A pool cleaner turns away from walls by letting a spring-loaded slide fall back 5.9 mm, which reverses one wheel. This part times it: five falls in each turn of about two minutes, with equal forward runs between them and reverse held for different times between about 1.5 and 4 s. It runs on a 6.35 mm shaft, clockwise as seen from the bulkhead at its outer end. Measured inward from this bulkhead, the slide's roller, 8 mm across, lies from 1 to 9 mm; its centre moves radially between 49 and 43.1 mm from the shaft. The last timing gear ends in a pinion of module 1 with 12 teeth, profile shift 0.3, from 17.2 to 24.5 mm, and may give 1 N m. The springs push with 10 to 16 N, and the drive's teeth can add 15 N. It runs in pool water without grease; 30,000 a year.

The roller's two positions fix the radii: 45 mm on the high runs and 39.1 in the notches. At 3° a second, notch floors of 9, 14, 10, 16 and 11° leave about 1.5 to 4 s of reverse, from when the roller has rounded the edge, which takes about 5°, until the ramp has lifted it by 1 mm.

Each notch starts with a sheer edge, so the slide falls quickly, and ends in a 15° ramp. That lifts 5.9 mm over about 11 mm of rim, so 16 N of spring needs 16 × 0.54 × 0.042 = 0.36 N m before friction and tooth load. The ramp is crowned by 0.3 mm and flattens toward the top, where the springs push hardest. Halfway up, its slope is 0.53 and springs and teeth together push with 28 N, which needs 28 × 0.53 × 0.042 = 0.62 N m. Friction of 0.2 at the roller's pin and the slide's guides brings that to about 0.9 N m, the ramp's highest need and within the 1 N m that the pinion may give. A 10° ramp would be too steep: even near the top its slope is still 0.6, so springs and teeth together would need 31 × 0.6 × 0.045 = 0.84 N m, and about 1.2 N m with friction. The roller stays low for longer on the gentler ramp, so each notch floor is 2° shorter than a 10° ramp would want.

I mould it in acetal, with a 7 mm wide rim on a 2.5 mm web, which five ribs stiffen to within about 5 mm of the rim. A 19 mm sleeve with matching inner teeth slips over the pinion, so no key or screw is needed. Its hub stops 0.2 mm short of the bulkhead.

The part in CadQuery (millimetres):

```python
"""Cam. The shaft runs along z, and the bulkhead's inner face is at z = 96; the brief measures inward from there."""

import math
import cadquery as cq

WALL = 2.5
DRAFT = 0.6
BULKHEAD_X = 96
SLOW_PINION = (1, 12, 0.3, 0.1, 1.25)  # module, count, shift, backlash, dedendum
PRESSURE_ANGLE, ADDENDUM, TOOTH_DRAFT = 20, 1, 0.5
GEAR_W = 8
GEAR_HUB_D = 11
SLOW_X = 37
SLOW_STEP = 6
SLOW_W = 4.5
SLOW_COUNT = 6
BORE_D = 6.55
STROKE = 5.9
CAM_R, CAM_X, CAM_HUB_D = 45, (87.5, 94.5), 19
CAM_RAMP, CAM_FLOORS, CAM_START = 15, (9, 14, 10, 16, 11), 40  # degrees of cam; a steeper ramp would overload the pinion
CAM_CROWN = 0.3  # the ramp's middle stands so far above half lift: it flattens as the springs and the wheel's teeth push back harder
AXIS = (0, 0, 0), (0, 0, 1)


def polar(r, angle):
    return cq.Vector(r * math.cos(math.radians(angle)), r * math.sin(math.radians(angle)), 0)


def lean(length, angle=DRAFT):
    return length * math.tan(math.radians(angle))


def drafted_disc(r, start, end, angle=DRAFT, centre=(0, 0)):
    """A disc extruded from start to end along z; its side leans in by the draft angle."""
    length = abs(end - start)
    return cq.Workplane(obj=cq.Solid.makeCone(
        r, r - lean(length, angle), length, cq.Vector(centre[0], centre[1], start), cq.Vector(0, 0, end - start)
    ))


def toothed(teeth, start, end):
    """The room inside a ring gear. Long teeth with draft, from their thick start to their slim end; their size holds a gear's width from the end."""
    m, count, shift, backlash, dedendum = teeth
    length = start - end
    thinner = lean(max(length - GEAR_W, 0), TOOTH_DRAFT) - lean(length, TOOTH_DRAFT)
    alpha, pitch_r = math.radians(PRESSURE_ANGLE), m * count / 2
    base_r = pitch_r * math.cos(alpha)
    tip, root = pitch_r + m * (shift + dedendum) - thinner, pitch_r + m * (shift - ADDENDUM) - thinner
    thickness = m * (math.pi / 2 + 2 * shift * math.tan(alpha) + backlash) - 2 * thinner

    def half(r):
        at = math.acos(min(base_r / r, 1))
        return math.degrees(thickness / 2 / pitch_r + math.tan(alpha) - alpha - math.tan(at) + at)

    def prism(flat_r):
        """A drafted prism with a flat facing +x."""
        return (
            cq.Workplane("XY", origin=(0, 0, end))
            .polygon(count, 2 * flat_r, circumscribed=True)
            .extrude(length, taper=TOOTH_DRAFT)
        )

    # each gap is bounded by two arched flanks and a flat tip
    flank = cq.Edge.makeThreePointArc(*[polar(r, half(r)) for r in (root, (root + tip) / 2, tip)])
    centre, radius = flank.arcCenter(), flank.radius()
    gap = (
        drafted_disc(radius, end, start, TOOTH_DRAFT, (centre.x, centre.y))
        .intersect(drafted_disc(radius, end, start, TOOTH_DRAFT, (centre.x, -centre.y)))
        .intersect(prism(tip * math.cos(math.radians(half(tip)))))
    )
    room = prism(root * math.cos(math.radians(180 / count - half(root)))).rotate(*AXIS, 180 / count)
    for k in range(count):
        room = room.union(gap.rotate(*AXIS, 360 * k / count))
    return room


def cam(height, inset=0.0, angle=DRAFT):
    """Five notches of unlike length, evenly far apart. The roller comes round them counterclockwise: it snaps off a sheer edge and climbs a ramp."""
    high, low, shift = CAM_R - inset, CAM_R - STROKE - inset, math.degrees(inset / CAM_R)
    run = (360 - sum(CAM_FLOORS)) / len(CAM_FLOORS) - CAM_RAMP

    # one lobe, with the foot of its ramp near +x and its sheer edge at the far end
    ramp = cq.Edge.makeThreePointArc(
        polar(low, shift * 0.35),
        polar((high + low) / 2 + CAM_CROWN, CAM_RAMP / 2 + shift * 0.35),
        polar(high, CAM_RAMP + shift * 0.35),
    )
    centre = ramp.arcCenter()
    edge_top = polar(high, CAM_RAMP + run - shift)
    edge_foot = polar(low, CAM_RAMP + run - shift * high / low)
    lobe = (
        cq.Workplane(cq.Plane(edge_foot, edge_top - edge_foot, (0, 0, 1)))
        .center(-20, -30)
        .rect(80, 60)
        .extrude(height, taper=angle)
        .intersect(drafted_disc(high, 0, height, angle))
        .intersect(drafted_disc(ramp.radius(), 0, height, angle, (centre.x, centre.y)))
    )

    body, at = drafted_disc(low, 0, height, angle), 180
    for floor in CAM_FLOORS:
        foot = at + floor
        body = body.union(lobe.rotate(*AXIS, foot))
        at = foot + CAM_RAMP + run
    return body.rotate(*AXIS, CAM_START)


hub_x, end_x, sleeve_x = SLOW_X + (SLOW_COUNT - 1) * SLOW_STEP + SLOW_W, BULKHEAD_X - 0.2, CAM_X[0]
cam_w = CAM_X[1] - CAM_X[0]
rib_start, rib_end = GEAR_HUB_D / 2 - 1, CAM_R - STROKE - 1.5

pocket = cam(cam_w - WALL, WALL).mirror("XY").translate((0, 0, CAM_X[1]))
ribs = (
    cq.Workplane("XY", origin=(0, 0, CAM_X[0] + WALL))
    .polarArray((rib_start + rib_end) / 2, CAM_START, 360, len(CAM_FLOORS))
    .rect(rib_end - rib_start, 1.6)
    .extrude(cam_w - WALL - 1, taper=DRAFT)
)

result = (
    cam(cam_w, -0.07, angle=0.5)
    .translate((0, 0, CAM_X[0]))
    .cut(pocket)
    .union(drafted_disc(CAM_HUB_D / 2, CAM_X[0], hub_x))
    .union(drafted_disc(GEAR_HUB_D / 2, CAM_X[0], end_x))
    .union(ribs)
    .cut(toothed(SLOW_PINION, sleeve_x, hub_x))
    .cut(drafted_disc(BORE_D / 2 + lean(end_x - sleeve_x), end_x, sleeve_x))
)
```
